A cable hanger has a tubular housing that the spare cable must leave sideways, because the ceiling is just above. This part closes the housing's top and turns the cable out. Heights are from the housing's lower end.

- Housing: 8 mm bore from 24 mm down to a shoulder at 13.5 mm, 6.8 mm bore below it.
- Cable: 1.0 to 1.5 mm, pushed up along the axis out of a 1.8 mm hole.
- Exit: 4.2 mm hole in the housing's side at 16 mm, 25° from the normal to the pivot screw.
- Pivot: M3 screw across the axis at 20 mm, which pins this part in use. Until it is fitted, the part must stay in by itself against the spring.
- Spring: 6 mm outside, 5 mm inside, to bear at 12.5 mm with up to 5.7 N and be centred.
- A 4.4 mm plunger end rises from 8 mm and must stop at 10 mm.
- The hanging load bypasses this part.
- Dry rooms. Quantity: 500,000 a year.

A curved ramp inside a round plug suits casting, and the loads are small, so this is a hot-chamber zinc die casting. Its groove opens downward and draws with the die; one slide cores the 3.4 mm pivot hole.

- **Ramp:** 15 mm radius, starting at 22° to the cable's axis. The groove is 2.4 mm wide at its floor, so 1.5 mm cable has 0.9 mm to spare. About 3 mm of zinc remains between groove and pivot hole.
- **Steps:** a 7.9 mm barrel rests on the shoulder. A 6.7 mm pilot centres the ramp's foot in the 6.8 mm bore, and its face at 12.5 mm seats the spring. A 4.4 mm spigot centres the spring and ends at 10 mm, where it stops the plunger.
- **Hold:** four ribs at the top stand 0.05 mm proud of the housing's bore and crush as the plug is pressed in. They are 3 mm long and have no draft; the barrel, pilot and spigot have 0.8°.

The model, in FreeCAD:

```python
"""Guide plug. Drawn in its seat, with the housing's lower end on z = 0. The ramp is the round floor of a groove that opens toward the exit."""

import FreeCAD as App
import Part
from FreeCAD import Vector
from math import cos, radians, sin, tan

BODY_LENGTH = 24
PIVOT_Z = 20
SEAT_Z = 13.5
REAR_BORE = 8
EXIT_ANGLE = 25  # from +X, the normal to the pivot screw, toward +Y
STROKE = 2
GUIDE_D = 4.4  # the spring's spigots, on plunger and plug
GUIDE_TOP = 8
PLUG_D = 7.9
PLUG_HOLE = 3.4  # medium clearance for M3, ISO 273
PILOT_D = 6.7  # centres the ramp's foot on the rope bore
PILOT_LENGTH = 1
DRAFT = 0.8
RIB_COUNT = 4  # crush ribs, which hold the plug until the pivot screw pins it
RIB_D = 1.2
RIB_LENGTH = 3
RIB_LEAD = 0.4
RIB_CRUSH = 0.05
RAMP_R = 15
RAMP_ENTRY = 22  # to the rope's axis
GROOVE_WIDTH = 2.4
GROOVE_FLARE = 4
RAMP_FOOT = GUIDE_TOP + STROKE
RAMP_CENTRE = Vector(RAMP_R * cos(radians(RAMP_ENTRY)) - GROOVE_WIDTH / 2, 0, RAMP_FOOT - RAMP_R * sin(radians(RAMP_ENTRY)))
SPRING_TOP = SEAT_Z - PILOT_LENGTH

ribs = []
rib_offset = (REAR_BORE - RIB_D) / 2 + RIB_CRUSH
for i in range(RIB_COUNT):
    angle = radians((180 + 360 * i) / RIB_COUNT)
    foot = Vector(rib_offset * cos(angle), rib_offset * sin(angle), BODY_LENGTH - RIB_LENGTH)
    ribs.append(Part.makeCone(RIB_D / 2 - RIB_LEAD, RIB_D / 2, RIB_LEAD, foot))
    ribs.append(Part.makeCylinder(RIB_D / 2, RIB_LENGTH - RIB_LEAD, foot + Vector(0, 0, RIB_LEAD)))

sections = []
for d, top, bottom in ((PLUG_D, BODY_LENGTH, SEAT_Z), (PILOT_D, SEAT_Z, SPRING_TOP), (GUIDE_D, SPRING_TOP, RAMP_FOOT)):
    height = top - bottom
    sections.append(Part.makeCone(d / 2 - height * tan(radians(DRAFT)), d / 2, height, Vector(0, 0, bottom)))
body = sections[0].multiFuse(sections[1:] + ribs)

flare = radians(GROOVE_FLARE)
floor_x = RAMP_R - GROOVE_WIDTH / 2 * (1 - sin(flare))
floor_y = GROOVE_WIDTH / 2 * cos(flare)
flank_x = floor_x - RAMP_R / 2 * cos(flare)
flank_y = floor_y + RAMP_R / 2 * sin(flare)
floor_start = Vector(floor_x, -floor_y, 0)
floor_end = Vector(floor_x, floor_y, 0)
groove_floor = Part.Arc(floor_start, Vector(RAMP_R, 0, 0), floor_end).toShape()
flanks = Part.makePolygon([floor_end, Vector(flank_x, flank_y, 0), Vector(flank_x, -flank_y, 0), floor_start])
ramp = Part.Face(Part.Wire([groove_floor] + flanks.Edges)).revolve(Vector(0, 0, 0), Vector(0, 1, 0), 360)
ramp.translate(RAMP_CENTRE)
ramp.rotate(Vector(0, 0, 0), Vector(0, 0, 1), EXIT_ANGLE)

pivot_hole = Part.makeCylinder(PLUG_HOLE / 2, 2 * PLUG_D, Vector(0, -PLUG_D, PIVOT_Z), Vector(0, 1, 0))

result = body.cut(ramp).cut(pivot_hole).removeSplitter()
Part.show(result)
```
